Below a drilling head's sheet hood, a lower tier has to carry the guard on downward from z = 1,745 above the floor. With the spindle's axis as origin, the hood's lower edge has straight sides at x = +-260 that run back to y = 378, just short of the mounting face at y = 380, and its front is a half round made by six folds of 30 degrees. An igniter beside the head comes as near as x = 309 and moves up and down, nothing on this head but its tools may hang below z = 1,400, and the head travels at 0.9 m/s among sparks and chips. The igniter's lift rides on the same saddle: its fixed column has its near edge at x = 275, from z = 1,620 upward and from y = 360 to the mounting face, and its slide, just as wide, comes down to z = 1,730. Twenty are made a year.

The upper edge is given, so the skirt repeats its plan: two straight sides and five facets, with six folds. I make it from 2 mm S235, laser cut and folded on the press brake, then welded to the hood and painted. A rolled cone would not meet the faceted edge, and 20 a year don't pay for a pressing.

It is 325 mm high and ends at z = 1,420, 20 mm above the limit. On the way down it opens from 520 to 580 mm across. At the bottom its side is at x = 290, which leaves 19 mm to the igniter. The lift's column is closer: at z = 1,620 the side is at x = 271.5, only 3.5 mm from it, so the open ends are set to width before the skirt is welded on. The slide keeps nearly 14 mm. Because of this taper the fold lines are not parallel, so each is marked on the blank and set on the brake by itself.

The back stays open and ends at y = 378, so the whole hood can be pushed on from the front over the spindle.

CAD program (build123d, mm):

```python
"""Drill hood skirt."""

import math
from build123d import *

HOOD_T = 2
TOOL_Y = -380
DRILL_HOOD_R = 260
DRILL_HOOD_Z = (1420, 1745, 2170, 2430)
SKIRT_R = 290
HOOD_FACETS = 6
CUT = Mode.SUBTRACT
BEND_RADIUS = 1.5  # inside, times the thickness


def top(z): return Plane.XY.offset(z)


def hood_plan(r, back):
    """The drill hood from above: a half round in facets, with straight sides."""
    half = 180 / HOOD_FACETS / 2
    reach = r / math.cos(math.radians(half))
    return [(-r, back), *[(reach * math.cos(a), reach * math.sin(a)) for a in (math.radians(180 + half + 2 * half * k) for k in range(HOOD_FACETS))], (r, back)]


def facet_shell(plans, t):
    """Sheet folded between two open plans, each (plane, function that gives its points at an inset)."""
    with BuildPart() as p:
        for inset, mode in ((0, Mode.ADD), (t, CUT)):
            with BuildPart(mode=Mode.PRIVATE) as solid:
                corners = [[plane.from_local_coords(at) for at in plan(inset)] for plane, plan in plans]
                near, far = corners
                facets = [(near[k - 1], near[k], far[k], far[k - 1]) for k in range(len(near))]
                add(Solid(Shell([Face(Wire.make_polygon(c)) for c in (near, far, *facets)])).fix())
                folds = [solid.edges().sort_by_distance((a + b) / 2)[0] for a, b in list(zip(*corners))[1:-1]]
                fillet(folds, (BEND_RADIUS + 1) * t - inset)
            add(solid.part, mode=mode)
    return p.part


def hood_tier(r0, r1, z0, z1):
    return facet_shell([(top(z), lambda inset, r=r: hood_plan(r - inset, HOOD_BACK + inset)) for r, z in ((r0, z0), (r1, z1))], HOOD_T)


HOOD_BACK = -TOOL_Y - 2

result = hood_tier(SKIRT_R, DRILL_HOOD_R, *DRILL_HOOD_Z[:2])
```
